We need 5,000 clamps a year for a boring bar. The clamp presses a carbide insert down and pulls it back against its pocket.

Datum: centre of the insert's top; x runs back, z up, in mm. The insert has a 5.16 hole at x 0. The body's deck is at z 0 and must not be touched. At x 12.5 stands an M5 screw with a plain 5 shank; its head, 8 across, bears at z 6. Round it a 6.7 spring pushes up at z 1.6. At x 18.4 a 2 mm pin rises to z 4.2, on the crest of a ramp that falls away rearward at 50° to the screw, down to z -3.5.

The screw pulls 3.9 to 4.8 kN. Released, the clamp rises 2.4 and must free the insert without turning. Allow 0.3 either way along x for tolerances.

Stay within x -4 to 24, 8.5 each side and z 10. Expect emulsion and hot chips.

The clamp works as a bridge: nose on the insert, heel on the ramp, screw between. At 3.9 kN the nose gets about 1.35 kN, and the ramp turns the heel's share into pull.

A 4.8 mm nub, set 0.18 mm back, bears on the rear of the insert's hole. It is 1.8 mm deep, so 2.4 mm of lift frees it. A 0.7 mm chamfer leads it in. The 6.3 mm pad round it presses on the insert; between pad and heel the underside stays 0.6 mm above the deck.

The heel reaches 1.2 mm below the crest and bears on both sides of the pin. Screw hole and pin slot are oblong: 0.1 mm play across for guidance, while the clamp keeps 0.35 mm free each way along.

I mould it in 42CrMo4 and harden it, since the crown is curved all over and falls away for chips. Outer flanks have 2° draft, and all holes lie along the pull. The screw head's recess is open to the rear.

The model, in CadQuery:

```python
"""Clamp."""

from math import radians, tan
import cadquery as cq

INSERT_HOLE = 5.16
SCREW_AT = 12.5
RAMP_AT = 18.4
RAMP_ANGLE = 50  # from the screw's axis: the clamp draws the insert in about as hard as it holds it down
PIN_D = 2
SPRING_BORE = 7
SPRING_RECESS = 1.6
CREASE = (1.8, 4.9, 2.6, 1.7, 5.8)
NOSE_ROWS = [(-3.4, 0.9, 1.3, 0.6, 1.6), (-2.2, 2.5, 1.5, 1.7, 3), (0, 4.1, 2, 1.8, 4.7), CREASE]
BACK_ROWS = [CREASE, (7, 6.6, 4.6, 2.8, 7.2), (SCREW_AT, 7.6, 7.8, 4.4, 8), (16.5, 7.4, 6.8, 4.4, 7.8),
             (19.5, 6.4, 4.8, 3.8, 6), (21.8, 4.4, 2, 2.6, 2.6)]
CLAMP_GAP, HEAD_SEAT, HEAD_BORE, NOTCH_W, DRAFT = 0.6, 6, 8.7, 5.2, 2
SEAT_R = 0.3  # corner of the head's seat, and the head's edge that lies in it
SIDE_PLAY, DRAW_BACK, HOLE_CHAMFER = 0.1, 0.35, 0.25  # screw and pin guide the clamp closely across, and leave it free along
PAD_D, NUB_D, NUB_H, NUB_LEAD = 6.3, 4.8, 1.8, 0.7
HEEL_W, HEEL_BACK, HEEL_DEPTH, HEEL_R = 8.4, 21.3, 1.2, 0.3
SLOT_TOP, SLOT_R = 4.6, 0.5
SCREW_D = 5
BUTTON_H = 3


def slope(angle):
    return tan(radians(angle))


def loft_rows(rows):
    wires = []
    for at, half, flank, ridge, top in rows:
        bulge = half - flank * slope(DRAFT)
        wires.append(
            cq.Workplane("YZ", origin=(at, 0, 0))
            .moveTo(-half, CLAMP_GAP)
            .lineTo(half, CLAMP_GAP)
            .bezier([(bulge, flank), (ridge, top)], includeCurrent=True)
            .lineTo(-ridge, top)
            .bezier([(-bulge, flank), (-half, CLAMP_GAP)], includeCurrent=True)
            .close()
            .val()
        )
    return cq.Workplane(obj=cq.Solid.makeLoft(wires))


behind = (
    cq.Workplane(cq.Plane((BACK_ROWS[-1][0], 0, CLAMP_GAP), (0, 1, 0), (1, 0, slope(DRAFT))))
    .rect(40, 40)
    .extrude(10)
)
clamp = loft_rows(NOSE_ROWS).union(loft_rows(BACK_ROWS)).cut(behind)

heel_sections = []
for height in (CLAMP_GAP, -HEEL_DEPTH):  # heel: its front face rides on the ramp, either side of the pin
    front, inset = RAMP_AT - height * slope(RAMP_ANGLE), (CLAMP_GAP - height) * slope(DRAFT)
    length = HEEL_BACK - inset - front
    heel_sections.append(
        cq.Sketch()
        .rect(length, HEEL_W - 2 * inset)
        .vertices()
        .fillet(HEEL_R)
        .moved(cq.Location(cq.Vector(front + length / 2, 0, height)))
    )
heel = cq.Workplane().placeSketch(*heel_sections).loft(ruled=True)

# pad that presses on the insert
pad = cq.Workplane().circle(PAD_D / 2).extrude(CLAMP_GAP, taper=-DRAFT)

# nub that pulls on the insert's hole
nub = (
    cq.Workplane(origin=((INSERT_HOLE - NUB_D) / 2, 0, 0))
    .circle(NUB_D / 2)
    .extrude(-NUB_H)
    .faces("<Z")
    .edges()
    .chamfer(NUB_LEAD)
)
clamp = clamp.union(heel).union(pad).union(nub)

# seat of the screw's head, open to the rear
notch = cq.Workplane(origin=(SCREW_AT, 0, HEAD_SEAT)).box(
    SCREW_AT, NOTCH_W, BUTTON_H, centered=(False, True, False)
)
seat = (
    cq.Workplane(origin=(SCREW_AT, 0, HEAD_SEAT))
    .circle(HEAD_BORE / 2)
    .extrude(BUTTON_H)
    .union(notch)
    .faces("<Z")
    .edges()
    .fillet(SEAT_R)
)

# oblong hole for the screw
screw_hole = (
    cq.Workplane(origin=(SCREW_AT, 0, 0))
    .slot2D(2 * DRAW_BACK + SCREW_D + SIDE_PLAY, SCREW_D + SIDE_PLAY)
    .extrude(HEAD_SEAT)
)
reach = SCREW_D / 2 + 0.5
clamp = (
    clamp.cut(seat)
    .cut(screw_hole)
    .edges(
        cq.selectors.BoxSelector(
            (SCREW_AT - reach, -reach, HEAD_SEAT - 0.1),
            (SCREW_AT + reach, reach, HEAD_SEAT + 0.1),
            boundingbox=True,
        )
    )
    .chamfer(HOLE_CHAMFER)
)

# seat of the spring
spring_seat = cq.Workplane(origin=(SCREW_AT, 0, 0)).circle(SPRING_BORE / 2).extrude(SPRING_RECESS)

# slot for the guide pin
pin_slot = (
    cq.Workplane(origin=(RAMP_AT, 0, 0))
    .slot2D(2 * DRAW_BACK + PIN_D + SIDE_PLAY, PIN_D + SIDE_PLAY)
    .extrude(SLOT_TOP, both=True)
    .faces(">Z")
    .edges()
    .fillet(SLOT_R)
)

result = clamp.cut(spring_seat).cut(pin_slot)
```
